- Carries a holding brake's torque from a friction disc to a motor shaft: 8.5 N m, and 14.4 N m when the brake slips.
- The phenolic disc is 3 mm thick. It must slide freely along the hub, and sits 6.8 to 9.8 mm in front of the rear bearing's front face.
- For service, the disc comes off rearward over that bearing, which is 47 mm outside.
- Shaft seat: 22.03 mm, with a key 6 mm wide that stands 2.5 mm proud. A shaft shoulder lies 18 mm in front of the bearing, and the part fills the space between.
- It may touch only the bearing's inner ring, which is 28.6 mm across.
- The brake magnet around it has a 60 mm bore.
- Dry, with brake dust. 5,000 a year.

The disc has to pass a 47 mm bearing, so its teeth must end outside that. I make the hub's root 49 mm and its tip 54 mm, which leaves 3 mm to the magnet.

Phenolic is weak in bearing, so the load is spread over 26 teeth. At slip, 14.4 / 0.026 = 554 N on 26 × 3 × 2 mm of flank is 3.6 MPa.

Teeth and keyway run straight along the axis, so the part can be pressed and sintered with both in it, without broaching. The bore is then sized to 22 mm for a press fit on the shaft.

At the rear a collar 27 mm across and 3 mm long touches the inner ring alone and holds the teeth clear of the outer ring. The teeth are bevelled at that end, where the disc slides on. The keyway is 2.8 mm deep, so the key never bears on its floor.

The model, in build123d:

```python
"""Brake hub."""

import math
from build123d import *

CORE_DRAFT = 3  # faces that shrink on to the die
CAST_FILLET = 1.5
LEAD_IN = 0.5
BRAKE_TEETH, BRAKE_MODULE, BRAKE_FLANK = 26, 2, 30  # the spline between hub and disc
BRAKE_HUB_ROOT_D, BRAKE_HUB_D = 49, 54
BRAKE_HUB_BORE = 22
BRAKE_HUB_L = 18
BRAKE_COLLAR_D, BRAKE_COLLAR_L = 27, 3
KEY_W = 6
KEY_WAY = 2.8


def lean(height, angle=CORE_DRAFT):
    return height * math.tan(math.radians(angle))


def half_section(line, rounded=(), radius=CAST_FILLET):
    """The sketch of a turned shape; the corners at the listed positions in the line are filleted."""
    with BuildSketch(Plane.XZ) as section:
        with BuildLine():
            Polyline(*line, close=True)
        make_face()
        if rounded:
            fillet([section.vertices().sort_by_distance((*line[k], 0))[0] for k in rounded], radius)
    return section.sketch


def brake_spline(root_d, tip_d, play=0):
    """The corners of the hub's teeth, or with play those of the disc's gaps."""
    flank = [(d / 2, (math.pi * BRAKE_MODULE / 2 + play) / 2 + lean((BRAKE_MODULE * BRAKE_TEETH - d) / 2, BRAKE_FLANK)) for d in (root_d, tip_d)]
    tooth = [*[Vector(x, -y) for x, y in flank], *[Vector(x, y) for x, y in flank[::-1]]]
    return [corner.rotate(Axis.Z, 360 * k / BRAKE_TEETH) for k in range(BRAKE_TEETH) for corner in tooth]


def brake_hub_blank():
    """The collar bears on the rear bearing's inner ring alone; the teeth are bevelled where the disc slides on."""
    collar, root, tip = BRAKE_COLLAR_D / 2, BRAKE_HUB_ROOT_D / 2 - LEAD_IN, BRAKE_HUB_D / 2 + LEAD_IN
    line = [(0, 0), (collar, 0), (collar, BRAKE_COLLAR_L), (root, BRAKE_COLLAR_L), (tip, BRAKE_COLLAR_L + lean(tip - root, BRAKE_FLANK)), (tip, BRAKE_HUB_L), (0, BRAKE_HUB_L)]
    with BuildPart() as blank:
        with BuildSketch():
            Polygon(*brake_spline(BRAKE_HUB_ROOT_D, BRAKE_HUB_D), align=None)
        extrude(amount=BRAKE_HUB_L)
        revolve(half_section(line), Axis.Z, mode=Mode.INTERSECT)
    return blank.part


with BuildPart() as hub:
    add(brake_hub_blank())
    with Locations((0, 0, BRAKE_HUB_L)):
        CounterSinkHole(BRAKE_HUB_BORE / 2, BRAKE_HUB_BORE / 2 + LEAD_IN, counter_sink_angle=90)
    with BuildSketch():
        Rectangle(BRAKE_HUB_BORE / 2 + KEY_WAY, KEY_W, align=(Align.MIN, Align.CENTER))
    extrude(amount=BRAKE_HUB_L, mode=Mode.SUBTRACT)

result = hub.part
```
